When a padlock holds a switch handle at off, this part is what blocks the handle. It slides in the handle, parallel to the shaft and 25 mm from its axis. Heights count from the handle's underside.

- Guide: a brass bush, bore 6.2 mm, from 0 to 12 mm.
- Above the bush: a bore narrowing to 9.7 mm at 28 mm height.
- A lever, 3 mm thick, bears on the part's upper end at 28 mm and pushes it down 5 mm.
- Return: a coil spring stands on the bush, 6.8 mm inside, 8.2 mm outside, 20 mm long when free; never shorter than 7 mm.
- The housing's face is at −1 mm. Its radial groove is 10 mm wide at the mouth and 4 mm deep, with walls closing by 5° a side, and is centred at 90° of handle travel.
- With a welded contact, a forced handle reaches about 80°. The part must not enter the groove there.
- Forced against the lock, the handle carries 30 N m.
- 8,000 operations, indoors; 30,000 pieces a year.

The pin has two duties: to hold a locked handle against 30 N m, and to stay out of the groove at 80°.

At 25 mm radius the load is 30 / 0.025 = 1,200 N. The groove's sloping wall meets the pin low down, about 4.5 mm below the bush. For a 6 mm pin that gives 1,200 × 4.5 / 21.2 = 255 N/mm² in bending, to be proved by test; 5 mm would give 440 N/mm².

The diameter also sets the locking angle. Side room in the groove is 2 mm, plus 0.5 mm for the end chamfer. That is 5.7° at this radius, so the pin enters only from about 84°. A thinner pin or a larger chamfer would let it in earlier.

At rest the 28 mm length ends flush with the handle's underside, 1 mm clear of the housing. The 9 mm head covers the spring and passes the bore. Being 2.5 mm thick, it leaves the spring 8.5 mm when pressed.

Cold heading in C10C suits this shape: the head takes only 5.6 mm of the 6 mm wire. Zinc plating follows.

The model, in CadQuery:

```python
"""Lock pin."""

import cadquery as cq

LOCK_D = 6
LOCK_L = 28
LOCK_HEAD = (9, 2.5)


pin = (
    cq.Workplane("XY")
    .circle(LOCK_D / 2)
    .extrude(LOCK_L)
    .faces("<Z")
    .edges()
    .chamfer(0.5)
)
head = (
    cq.Workplane("XY", origin=(0, 0, LOCK_L))
    .circle(LOCK_HEAD[0] / 2)
    .extrude(-LOCK_HEAD[1])
)

result = pin.union(head)
```
